The wrist of our palletizing robot is a welded fork of two upright steel plates, 152 mm apart inside. Between them lies a level deck that carries the drive that turns the gripper. Please design the deck, 150 a year.

Datum: the drive's vertical axis, midway between the plates. A third plate closes the fork 85 mm in front of it. x runs forward to that plate, y to the left, and angles count from x. From below comes a reducer: flange 148 mm, spigot 124 mm and 13.5 mm long, twelve M6 screws on a 136 mm circle, the first at 15°. From above comes the motor's flange: 148 mm, spigot 124 mm and 12 mm long, six M6 screws on the same circle, the first at 0°. Both spigots have O-rings of 3 mm cord, and there is grease between them.

An 8 mm setting pin passes through at (-68, -58) mm. The deck carries 180 kg and a turning peak of 410 N m.

One bore of 124 right through centres both units, so reducer and motor can't sit off centre to each other. The two spigots need 13.5 + 12, and seats 29 apart leave 3.5 between them. The M6 holes from above and below would meet in depth, but they stand 15° apart.

I cut it from 35 mm S235 plate by plasma, 170 x 152. Bore, spot faces and threads are machined after the wrist is welded. On the plate's rolled top, which welding pulls out of square with the bore, the motor could still lean. So its flange has a spot face too, 149 wide and 5 deep; the reducer's is as wide and 1 deep. Both are cut square to the bore.

The flanges come within 2 of the fork, where no weld bead has room. So the edge stands back by 3 over the middle 60 of either side, and only the 55 at each end is welded. The motor's spot face runs out through these set-back edges, so water drains from it; the sharp corners that it leaves there are broken. Both mouths of the bore open at 30° over 2.5, so that the O-rings slide in uncut. Three more holes, placed like the setting pin's, hold the plate for machining.

The model, in FreeCAD:

```python
"""Wrist deck."""

import FreeCAD as App
import Part
from FreeCAD import Vector
from math import cos, radians, sin, tan

ZERO_PIN = 8  # each axis is mastered with a pin through two reamed holes, one in either link
TOOLING = 6.6
LINKAGE_Y = -76
DECK_LONG = 170
DECK_THICK = 35
DECK_SPOT, MOTOR_SPOT, WELD_STOP, WELD_STOP_DEEP = 1, 5, 60, 3  # the spot faces of reducer and motor, cut after welding; the deck's welds stop at a notch beside the two flanges
LEAD_IN, LEAD_IN_ANGLE = 2.5, 30  # for the O-rings, at both mouths of the deck's bore
SPIGOT, FLANGE, CASE_CIRCLE, CASE_SCREWS = 124, 148, 136, 12  # two-stage cycloidal reducer size 20, 81:1, 167 N m
CASE_SCREW, PITCH, TAP_DRILL = 6, 1, 5

FORK = -2 * LINKAGE_Y
UP, DOWN = Vector(0, 0, 1), Vector(0, 0, -1)


def polar(radius, angle):
    return radius * cos(radians(angle)), radius * sin(radians(angle))


def ring(count, circle, first=0):
    return [polar(circle / 2, first + k * 360 / count) for k in range(count)]


def tapped(points, level, depth, way):
    """Threads of the case screws, each with its tap drill going on by three pitches."""
    holes = []
    for x, y in points:
        mouth_at = Vector(x, y, level)
        holes.append(Part.makeCylinder(CASE_SCREW / 2, depth, mouth_at, way))
        holes.append(Part.makeCylinder(TAP_DRILL / 2, depth + 3 * PITCH, mouth_at, way))
    return holes


TOOL_FLANGE_BOLTS = ring(6, CASE_CIRCLE)
DECK_SEAT = Part.makeCylinder((FLANGE + 1) / 2, DECK_SPOT)
MOTOR_LEVEL = DECK_THICK - MOTOR_SPOT
MOTOR_SEAT = Part.makeCylinder((FLANGE + 1) / 2, MOTOR_SPOT, Vector(0, 0, MOTOR_LEVEL))  # the motor's flange is as wide as the reducer's
DECK_BORE = Part.makeCylinder(SPIGOT / 2, MOTOR_LEVEL - DECK_SPOT, Vector(0, 0, DECK_SPOT))
DECK_HOLES = (tapped(ring(CASE_SCREWS, CASE_CIRCLE, 180 / CASE_SCREWS), DECK_SPOT, 14, UP)
              + tapped(TOOL_FLANGE_BOLTS, MOTOR_LEVEL, 15, DOWN))
TOOL_ZERO = (-68, -58)  # the pin goes on into the mount plate when the gripper lies along the arm
DECK_TOOLING = [Part.makeCylinder(TOOLING / 2, DECK_THICK, Vector(i * TOOL_ZERO[0], j * TOOL_ZERO[1], 0))
                for i, j in ((-1, -1), (1, -1), (-1, 1))]
DECK_ZERO = Part.makeCylinder(ZERO_PIN / 2, DECK_THICK, Vector(*TOOL_ZERO, 0))


def deck_outline():
    """Four fillet welds of 55 on each side carry it; between them, where the two flanges come close to the fork, its edge stands back and is not welded."""
    x, y = DECK_LONG / 2, FORK / 2
    u, v = WELD_STOP / 2, FORK / 2 - WELD_STOP_DEEP
    points = [(-x, -y), (-u, -y), (-u, -v), (u, -v), (u, -y), (x, -y),
              (x, y), (u, y), (u, v), (-u, v), (-u, y), (-x, y)]
    return Part.Face(Part.makePolygon([Vector(*p, 0) for p in points + points[:1]]))


bore, mouth = SPIGOT / 2, SPIGOT / 2 + LEAD_IN * tan(radians(LEAD_IN_ANGLE))
lead_ins = [Part.makeCone(mouth, bore, LEAD_IN, Vector(0, 0, DECK_SPOT), UP),
            Part.makeCone(mouth, bore, LEAD_IN, Vector(0, 0, MOTOR_LEVEL), DOWN)]

deck = deck_outline().extrude(Vector(0, 0, DECK_THICK))
for tool in [DECK_SEAT, MOTOR_SEAT, DECK_BORE, *DECK_HOLES, *DECK_TOOLING, DECK_ZERO, *lead_ins]:
    deck = deck.cut(tool)

result = deck
Part.show(result)
```
